Please design the cam that makes a hoist-worked gripper latch open on every second lift. A pendulum hangs from a column that rises 80 mm. It carries a hardened 4 mm pin, 60 mm below its pivot, and can swing 24.5 degrees left and 21 right.

Datum: the pivot with the column down, seen from the front. The cam bolts to a plate 67 wide, from z = -73 to -45. M4 threads at (±24, -58) are for the cam's own screws, and those at (±25, -68) are for a cover whose screws pass through. Between the cam and this cover goes a housing; both are 67 wide, from z = -73 to -33. The pin's tip is 5.2 mm in front of this plate and the pendulum's back 12.7 mm.

On one lift the pin must catch within 20 mm and hold 95 N, or 200 N when snatched. On the next it must pass freely to full height. It must work on a 5 degree slope, by gravity alone. 30 a year.

Gravity always swings the pin back toward plumb, so a fixed heart can steer it by where it starts. Coming down from full height, the pin slides left along the heart's long upper slope, drops past the lobe and rests against a separate step, 17 degrees off plumb. The next lift carries it into the notch after 15.6 mm. Lowered again, it falls past the horn and hangs plumb, and the following lift takes it up the right flank.

The horn's tip stands 8.4 degrees off plumb, which leaves 3.4 beyond the slope asked for. The notch has a 2.4 mm radius to seat the 2 mm radius pin.

Heart and step are milled in one piece with a 3.5 mm back, from 420 stainless, then hardened against the pin. They stand 10.5 mm high overall: 5.3 mm of pin engages, and the pendulum clears by 2.2. The cam's own screws are countersunk, so they centre it and the pin passes over them.

The part in build123d (millimetres):

```python
"""Latch cam.

The origin lies on the pivot's axis, in the plate's front face; y is the brief's z, and z points forward.
"""

import math
from build123d import *

CLEARANCE = {4: 4.5, 5: 5.5, 6: 6.6}
PENDULUM_ANGLE = 17
PENDULUM_L = 60
LATCH_PIN_D = 4
BOX_W, BOX_TOP, BOX_BOTTOM, BOX_R = 67, -33, -73, 2
BOX_SCREW, BOX_SCREWS = 4, ((-25, -68), (25, -68))
CAM_SCREWS = ((-24, -58), (24, -58))  # countersunk: they centre the cam, and the pin passes over them
CAM_BACK, CAM_H, CAM_LAND, CAM_TIP_R, CAM_BEND_R = 3.5, 10.5, 1, 0.6, 3
CAM_ROOT_R, NOTCH_R = 0.762, 2.4  # the cutter's corner, and the pin's seat
HEART_APEX, HEART_FLANK = (18, -10.5), (18, -17)
HEART_KNEE, HEART_HORN, HEART_NOTCH = (6, -38), (-9.4, -53.5), (-9.4, -37.3)  # the horn's tip is 8.4 degrees off plumb
HEART_LOBE, HEART_SHOULDER = (-21.6, -51), (-21.6, -45)  # the pin is under the lobe 4 before the column is down
STEP_X = LATCH_PIN_D / 2 - PENDULUM_L * math.sin(math.radians(PENDULUM_ANGLE))
STEP_TIP, STEP_FOOT, STEP_W = -45, -63, 3.5  # before its corners are rounded
SUNK_HEAD = {4: (8.96, 2.48, 2.5)}  # ISO 10642


def corners(sketch, *points):
    """The vertices of a sketch that lie nearest to these points."""
    return [sketch.vertices().sort_by_distance(point)[0] for point in points]


def latch_outline(height):
    """The outline that plate, cam, housing and cover share but for its height, without their screw holes."""
    with BuildSketch() as outline, Locations((0, BOX_BOTTOM + height / 2)):
        RectangleRounded(BOX_W, height, BOX_R)
    return outline.sketch


with BuildPart() as cam:
    with BuildSketch() as back:
        Polygon(HEART_APEX, HEART_SHOULDER, (HEART_APEX[0], HEART_SHOULDER[1]), align=None)
        fillet(corners(back, HEART_APEX), CAM_TIP_R)
        offset(amount=CAM_LAND)
        add(latch_outline(BOX_TOP - BOX_BOTTOM))
        fillet(corners(back, (HEART_NOTCH[0], BOX_TOP), (HEART_APEX[0], BOX_TOP)), CAM_BEND_R)
    extrude(amount=CAM_BACK)
    with BuildSketch() as heart:  # its notch holds the jaws open
        Polygon(HEART_APEX, HEART_SHOULDER, HEART_LOBE, HEART_NOTCH, HEART_HORN, HEART_KNEE, HEART_FLANK, align=None)
        fillet(corners(heart, HEART_NOTCH), NOTCH_R)
        fillet(corners(heart, HEART_SHOULDER, HEART_KNEE, HEART_FLANK), CAM_BEND_R)
        fillet(corners(heart, HEART_APEX, HEART_LOBE, HEART_HORN), CAM_TIP_R)
    extrude(amount=CAM_H)
    with BuildSketch() as step:  # keeps the pin under the notch after a set-down
        Polygon((STEP_X, STEP_TIP), (STEP_X, STEP_FOOT), (STEP_X + STEP_W, STEP_FOOT), align=None)
        fillet(step.vertices(), CAM_TIP_R)
    extrude(amount=CAM_H)
    floor = cam.faces().filter_by(Axis.Z).group_by(Axis.Z)[1][0]
    fillet(floor.inner_wires().edges(), CAM_ROOT_R)
    with Locations(*BOX_SCREWS):
        Hole(CLEARANCE[BOX_SCREW] / 2)
    with Locations((0, 0, CAM_BACK)), Locations(*CAM_SCREWS):
        CounterSinkHole(CLEARANCE[BOX_SCREW] / 2, SUNK_HEAD[BOX_SCREW][0] / 2, counter_sink_angle=90)

result = cam.part
```
